Four spacers stand around the electronics of a quadcopter and carry the middle of its upper deck. With 5,000 aircraft a year, that makes 20,000.

- Below: a flat plate with a 3.2 mm hole. An M3 screw comes up through it and stands 5 mm proud. It also holds an arm, and pulls with about 200 N at full thrust.
- Above: the deck's underside, 17 mm higher. An M3 screw comes down through it by 5 mm.
- The battery on the deck presses each spacer with about 23 N in a burst of thrust.
- The surface of a motor lead passes 3.6 mm from the spacer's axis. At the two rear spacers a battery lead, 4 mm thick, lies just over the lower plate, and its surface passes 3.1 mm from the axis.
- The fitter must be able to hold it while tightening the screws.
- Used outdoors.

A round spacer with a thread in each end comes straight off a lathe, so I turn it from 6061-T6 bar and anodise it against weather.

The length is the 17 mm between the plates. At 6 mm diameter it leaves 0.6 mm to the motor lead, but only 0.1 mm to the battery lead at the two rear posts. Each end is tapped M3 for 7 mm, so the screw's 5 mm never reaches the bottom of the thread, and ten turns of thread carry the 200 N. A 2.5 mm bore runs right through.

Between the ends the post is waisted to 5 mm to save mass. Its smallest section, where the thread reaches into the waist, is 12.6 mm², so the 23 N from the battery is under 2 MPa. The two full-diameter collars are 4.5 mm long, and the upper one is knurled, so fingers or pliers can hold it.

The lower collar is plain: with 0.1 mm between them, the battery lead shakes against it in flight, and a knurl there can chafe through the insulation. The lead can still touch the collar, but meets a smooth round. The upper collar is enough to hold the post by, and the plain end goes down.

CAD program (build123d, mm):

```python
"""Short post."""

import math
from build123d import *

SIDES = (-1, 1)
DECK_T = 3
ARM_T = 6
CLAMP_T = 2
SKID_T = 2
DECK_GAP = 25
M3 = 3
Z_BOTTOM = SKID_T  # the skid lies on the floor
Z_FLOOR = Z_BOTTOM + DECK_T
Z_ARM = Z_FLOOR + ARM_T
Z_CLAMP = Z_ARM + CLAMP_T
Z_ROOF = Z_FLOOR + DECK_GAP
POST_D, POST_WAIST_D, POST_KNURL, POST_TAP, POST_CHAMFER = 6, 5, 4.5, 7, 0.3  # tapped depth
KNURL_TEETH, KNURL_DEPTH, KNURL_ANGLE = 16, 0.2, 30


def rounded(corners, radius=0):
    """A polygon whose corners are rounded, each by its own radius or by the one given."""
    corners = [(Vector(c[0], c[1]), c[2] if len(c) > 2 else radius) for c in corners]
    if sum(a.cross(b).Z for (a, _), (b, _) in zip(corners, corners[1:] + corners[:1])) < 0:
        corners.reverse()
    turns = []
    for (before, _), (at, r), (after, _) in zip(corners[-1:] + corners, corners, corners[1:] + corners[:1]):
        a, b = (at - before).normalized(), (after - at).normalized()
        setback = r * math.tan(math.radians(a.get_angle(b)) / 2)
        turns.append((at - a * setback, at + b * setback, a, b))
    edges = []
    for (start, end, way_in, way_out), following in zip(turns, turns[1:] + turns[:1]):
        if (end - start).length > 1e-6:
            edges.append(Edge.make_tangent_arc(start, way_in, end))
        if (following[0] - end).dot(way_out) < -1e-6:
            raise ValueError(f"no room for the radius at {end}")
        if (following[0] - end).length > 1e-6:
            edges.append(Edge.make_line(end, following[0]))
    return Face(Wire(edges)).clean()


def half_section(points):
    """Radius and height, to be revolved about z."""
    return Plane.XZ * rounded(points)


def knurl():
    """The crossed V grooves of one collar, about its middle."""
    with BuildPart() as groove:
        extrude(Pos(POST_D / 2, 0) * rounded([(-KNURL_DEPTH, 0), (0.1, -KNURL_DEPTH - 0.1), (0.1, KNURL_DEPTH + 0.1)]), amount=POST_KNURL / 2 + 0.2, both=True)
    return [Rot(0, 0, k * 360 / KNURL_TEETH) * Rot(hand * KNURL_ANGLE, 0, 0) * groove.part for hand in SIDES for k in range(KNURL_TEETH)]


length = Z_ROOF - Z_CLAMP

r, waist, c = POST_D / 2, POST_WAIST_D / 2, POST_CHAMFER
end = [(r - c, 0), (r, c), (r, POST_KNURL), (waist, POST_KNURL + 2 * (r - waist))]
with BuildPart() as part:
    revolve(half_section([(0, 0), *end, *[(x, length - z) for x, z in reversed(end)], (0, length)]), Axis.Z)
    with Locations((0, 0, length - (POST_KNURL + c) / 2)):  # the lower collar stays plain, beside the battery lead
        add(knurl(), mode=Mode.SUBTRACT)
    Hole((M3 - 0.5) / 2)
    with Locations(Plane.XY.offset(length), Plane.YX):
        Hole(M3 / 2, POST_TAP)

result = part.part
```
